A belt between two pulleys 155 mm apart in a robot's wrist needs tensioning by a roller on its back, and this post carries the roller. The post stands on a flat machined face with one M5 thread, 12 mm deep. Measured from that face, the roller's two bearings, 12 × 21 × 5 mm each, fill the space from 67.5 to 77.5 mm. The roller itself is 26 mm across and reaches from 63.5 to 81.5 mm; below the bearings its bore is 18.5 mm. A cover passes at about 90 mm. A reducer flange 147 mm across has its axis 95 mm away. The belt presses on the roller with up to 250 N. Fitters must be able to take up 3 mm of belt with the roller in place. The space is dry; 150 a year.

A slotted slide would need a second piece and a jacking screw. A round post with its screw hole 2 mm off centre does the same when it is turned. Its 4 mm of travel takes up 3 mm of belt, as the belt meets the roller at about 17° and 27°.

It is turned from C45, and the 5.5 mm hole is drilled off centre in a jig. A 4 mm blind hole in its side, near the foot, takes a pin for turning it.

The load acts 72.5 mm up: 250 × 0.0725 = 18 N m. A 21 mm post bends 0.02 mm under that. The foot's chamfer leaves it a face of 20 mm. An M5 screw at 7.5 kN, at least 8 mm from that face's edge, holds 60 N m.

At the top, a 14.5 mm collar seats the bearings on an 11.98 mm journal, and a circlip groove at 77.5 mm keeps them on. The wall beside the hole is thinnest there, 1 mm.

CAD program (build123d, mm):

```python
"""Long eccentric."""

from collections import namedtuple
from build123d import *

Holes = namedtuple("Holes", "at spots d depth kind through sink", defaults=("drill", True, None))  # kind: drill, tap or ream; sink: counterbore (d, height over "at")
Round = namedtuple("Round", "start outside inside cone", defaults=((), False))  # a turned piece: steps of (diameter, end) from start; cone: its far end leads a lip seal on
PITCH = {3: 0.5, 4: 0.7, 5: 0.8, 6: 1, 8: 1.25, 10: 1.5, 12: 1.75, 20: 2.5, 22: 1}
CLEAR = {3: 3.4, 4: 4.5, 5: 5.5, 6: 6.6, 8: 9, 10: 11, 12: 13.5, 20: 22}
BEARINGS = {"6002": (15, 32, 9), "6004": (20, 42, 12), "6201": (12, 32, 10), "6801": (12, 21, 5), "6804": (20, 32, 7), "6900": (10, 22, 6),
            "6806": (30, 42, 7), "6808": (40, 52, 7), "6812": (60, 78, 10)}
PRESSED_ON_SHAFT, SLIDE = ("6002", "6004", "6201", "6804", "6812", "6900"), 0.02
JOURNAL = {number: round(d + ((0.02 if d > 50 else 0.01) if number in PRESSED_ON_SHAFT else -SLIDE), 2) for number, (d, _, _) in BEARINGS.items()}
SEAL_CONE = (2, 3)
LEAD_IN = 0.5
X, Y, Z = Vector(1, 0, 0), Vector(0, 1, 0), Vector(0, 0, 1)
UP = (Align.CENTER, Align.CENTER, Align.MIN)
DOWN = (Align.CENTER, Align.CENTER, Align.MAX)


def facing(normal, x=0, y=0, z=0, across=None):
    """A face at (x, y, z) that looks along normal; its own x lies along X, or along Y if it looks along X."""
    return Plane((x, y, z), x_dir=across or (Y if abs(normal.X) > 0.99 else X), z_dir=normal).location


def radial(angle, radius, z):
    return Rot(0, 0, angle) * facing(X, radius, 0, z)


def places(holes, lift=0):
    return [holes.at * Pos(x, y, lift) for x, y in holes.spots]


MIDDLE = [(0, 0)]
WAVE_FLANGE = 11
WAVE_IN_Z = -39.5
FORK_OUT = 50
PULLEY_L = 21
PULLEY_BOSS = 1
BELT_MIDDLE = (PULLEY_BOSS + PULLEY_L) / 2
A5_X = FORK_OUT + WAVE_FLANGE
A5_STUB_BOSS = 11
A6_PULLEY_X, A5_PULLEY_X = 60, A5_X - WAVE_IN_Z + A5_STUB_BOSS
THROW = 2
ROLLER_HEIGHTS = [x + BELT_MIDDLE - FORK_OUT for x in (A6_PULLEY_X, A5_PULLEY_X)]
CIRCLIP_GROOVE_D = 11.5
CIRCLIP_GROOVE_W = 1.1
CIRCLIP_END = 2.5
SHORT_ECCENTRIC, LONG_ECCENTRIC = [Round(0, [(21, z - 10), (14.5, z - 5), (JOURNAL["6801"], z + 5 + CIRCLIP_END)]) for z in ROLLER_HEIGHTS]  # a circlip keeps the roller on


def revolved(outline, at=Location(), mode=Mode.ADD):
    """Revolves an outline of (diameter, z) or (diameter, z, corner radius) about the z axis of at."""
    with BuildSketch(Plane(at * Plane.XZ.location)) as half:
        add(rounded([(d / 2, *rest) for d, *rest in outline]))
    revolve(half.sketch, Axis(at.position, Plane(at).z_dir), mode=mode)


def rounded(corners, radius=0):
    """A polygon of (x, y) or (x, y, corner radius)."""
    if sum(a[0] * b[1] - a[1] * b[0] for a, b in zip(corners, [*corners[1:], corners[0]])) < 0:
        corners = corners[::-1]
    with BuildSketch() as shape:
        Polygon(*[corner[:2] for corner in corners], align=None)
        for x, y, *own in corners:
            if size := own[0] if own else radius:
                fillet(shape.vertices().sort_by_distance((x, y))[0], size)
    return shape.sketch


def slab(sketch, height, at=Location(), mode=Mode.ADD, taper=0):
    extrude(at * sketch, height, dir=Plane(at).z_dir, taper=taper, mode=mode)


def rods(where, d, start, end, mode=Mode.ADD):
    with Locations(*[place * Pos(0, 0, start) for place in where]):
        Cylinder(d / 2, end - start, align=UP, mode=mode)


def drill_depth(holes):
    """Drill size, and the depth of its full diameter."""
    under, beyond = {"tap": (PITCH.get(holes.d), 2 * PITCH.get(holes.d, 0)), "ream": (0.2 if holes.d <= 13 else 0.5, 1), "drill": (0, 0)}[holes.kind]
    return round(holes.d - under + 0.01, 1), holes.depth + beyond


def drill(*groups):
    for holes in groups:
        rods(places(holes), holes.d, -holes.depth, 0.5, Mode.SUBTRACT)
        if holes.sink:
            rods(places(holes), holes.sink[0], 0, holes.sink[1], Mode.SUBTRACT)
        if not holes.through:
            d, depth = drill_depth(holes)
            rods(places(holes), d, -depth, 0, Mode.SUBTRACT)
            with Locations(*places(holes, -depth)):
                Cone(0, d / 2, 0.3 * d, align=DOWN, mode=Mode.SUBTRACT)


def contour(piece, inside=False):
    """The outside or the bore of a turned piece as (diameter, z), with a lead-in on each edge."""
    steps, sign = (piece.inside or [(0, piece.outside[-1][1])], -1) if inside else (piece.outside, 1)
    walls = [piece.outside[end][0] - (piece.inside[end][0] if piece.inside else 0) for end in (0, -1)]
    points, start = [], piece.start
    for k, (d, end) in enumerate(steps):
        rises = [sign * (d - steps[k - 1][0]) if k else walls[0] / 2, sign * (d - steps[k + 1][0]) if k + 1 < len(steps) else walls[1] / 2]
        first, last = [d > 0 and rise > 3 * LEAD_IN for rise in rises]
        edge = d - 2 * sign * LEAD_IN
        points += ([(edge, start), (d, start + LEAD_IN)] if first else [(d, start)]) + ([(d, end - LEAD_IN), (edge, end)] if last else [(d, end)])
        start = end
    if piece.cone and not inside:
        points[-2:] = [(d, end - SEAL_CONE[1]), (d - SEAL_CONE[0], end)]
    return points


def turn(piece):
    revolved(contour(piece) + contour(piece, True)[::-1])


def neck_down(d, start, end):
    slab(pierced(disc(d + 6), (MIDDLE, d)), end - start, Pos(0, 0, start), Mode.SUBTRACT)


def pierced(outline, *groups):
    """A flat outline with groups of (spots, diameter) cut from it."""
    with BuildSketch() as flat:
        add(outline)
        for spots, d in groups:
            with Locations(*spots):
                Circle(d / 2, mode=Mode.SUBTRACT)
    return flat.sketch


def disc(d):
    with BuildSketch() as outline:
        Circle(d / 2)
    return outline.sketch


def eccentric_holes(piece):
    """For its screw, and for the pin that turns it."""
    (d, _), *_, (_, top) = piece.outside
    return Holes(facing(Z, z=top), [(-THROW, 0)], CLEAR[5], top), Holes(radial(90, d / 2, 6), MIDDLE, 4, 5, "drill", False)


def eccentric_groove(piece):
    start = piece.outside[-1][1] - CIRCLIP_END
    return CIRCLIP_GROOVE_D, start, start + CIRCLIP_GROOVE_W


piece = LONG_ECCENTRIC

with BuildPart() as post:
    turn(piece)
    neck_down(*eccentric_groove(piece))
    drill(*eccentric_holes(piece))

result = post.part
```
